- Function: the axle about which a manipulator's double gripper is turned over by hand, through 180°, between sacks and cartons.
- Datum: the axis, and the front face of the front bearing; x points forward.
- Two ball bearings, 30 x 55 x 13 mm, at x = -13 to 0 and -66 to -53. The inner rings are 38.2 mm outside, with a loose sleeve between them.
- Behind them a 2 mm ring, then an index disc from x = -74 to -68. The disc's hole has a flat 12.1 mm from the axis, on the same side as the boom, and must turn with the axle.
- A 40 mm cap closes the rear and pulls disc, ring and bearings together with one central M10 screw.
- In front, a 30 x 20 mm boom starts at x = 10, with its underside 21 mm above the axis. It carries 25 kg at x = 274, and about 10 kg of its own at x = 200.
- 100 a year.

Payload and gripper bend the axle most at the front bearing: 245 x 0.274 + 98 x 0.2 = 87 Nm. On 30 mm that is 33 MPa, so S355 is ample, and it welds to the boom.

It is turned from one bar. The 30 mm journal, 0.01 mm over size for the bearings, runs back to x = -73.7. That is 0.3 mm short of the disc's rear face, so the cap clamps the disc and not the shaft's end. An M10 thread, 24 mm deep, takes the cap's screw. A milled flat 12 mm from the axis drives the disc.

In front, a 36 mm shoulder, 3 mm long, bears on the inner ring alone. Only then does the shaft grow to 46 mm, clear of the parts that stand still. This thick nose runs to x = 54. A flat 21 mm above the axis lets the boom lie on it for 44 mm, where it is welded.

The model, in FreeCAD:

```python
"""Gripper shaft, along z, which points forward. The front bearing's front face, x = 0 in the brief, is at z = 226; y points up, to the boom."""

import FreeCAD as App
import Part
from FreeCAD import Vector

BALL_JOURNAL = 0.01
CHAMFER = 0.5
PITCH = {10: 1.5}
HUB_TO = 226
HUB_BEARING = (30, 55, 13)
INDEX_T = 6
INDEX_X = 152
SHAFT_FLAT = 12
NOSE_FLAT = 21
START, END = INDEX_X + 0.3, 280
BOOM_FROM = 236
NOSE_FLAT_FROM = BOOM_FROM - 4
SHAFT_FLAT_TO = INDEX_X + INDEX_T + 0.5
Z = Vector(0, 0, 1)


def turn(points):
    """Revolves a turned piece about z."""
    corners = [Vector(r, 0, z) for r, z in points]
    profile = Part.Face(Part.makePolygon(corners + corners[:1]))
    return profile.revolve(Vector(0, 0, 0), Z, 360)


def block(x0, x1, y0, y1, z0, z1):
    return Part.makeBox(x1 - x0, y1 - y0, z1 - z0, Vector(x0, y0, z0))


def tapped(d, at, way, depth):
    """A blind thread, with the tap drill's hole beyond it."""
    thread = Part.makeCylinder(d / 2, depth, at, way)
    drill = Part.makeCylinder(round(d - PITCH[d], 1) / 2, depth + 3 * PITCH[d], at, way)
    return thread.fuse(drill)


def make_gripper_shaft():
    journal, collar, nose = (HUB_BEARING[0] + BALL_JOURNAL) / 2, 36 / 2, 46 / 2
    piece = turn([
        (0, START),
        (journal - CHAMFER, START),
        (journal, START + CHAMFER),
        (journal, HUB_TO),
        (collar - CHAMFER, HUB_TO),
        (collar, HUB_TO + CHAMFER),
        (collar, HUB_TO + 3),
        (nose - CHAMFER, HUB_TO + 3),
        (nose, HUB_TO + 3 + CHAMFER),
        (nose, END - CHAMFER),
        (nose - CHAMFER, END),
        (0, END),
    ])
    piece = piece.cut(block(-30, 30, NOSE_FLAT, 30, NOSE_FLAT_FROM, 290))
    piece = piece.cut(block(-30, 30, SHAFT_FLAT, 30, INDEX_X - 1, SHAFT_FLAT_TO))
    piece = piece.cut(tapped(10, Vector(0, 0, START), Z, 24))
    return piece.removeSplitter()


result = make_gripper_shaft()
Part.show(result)
```
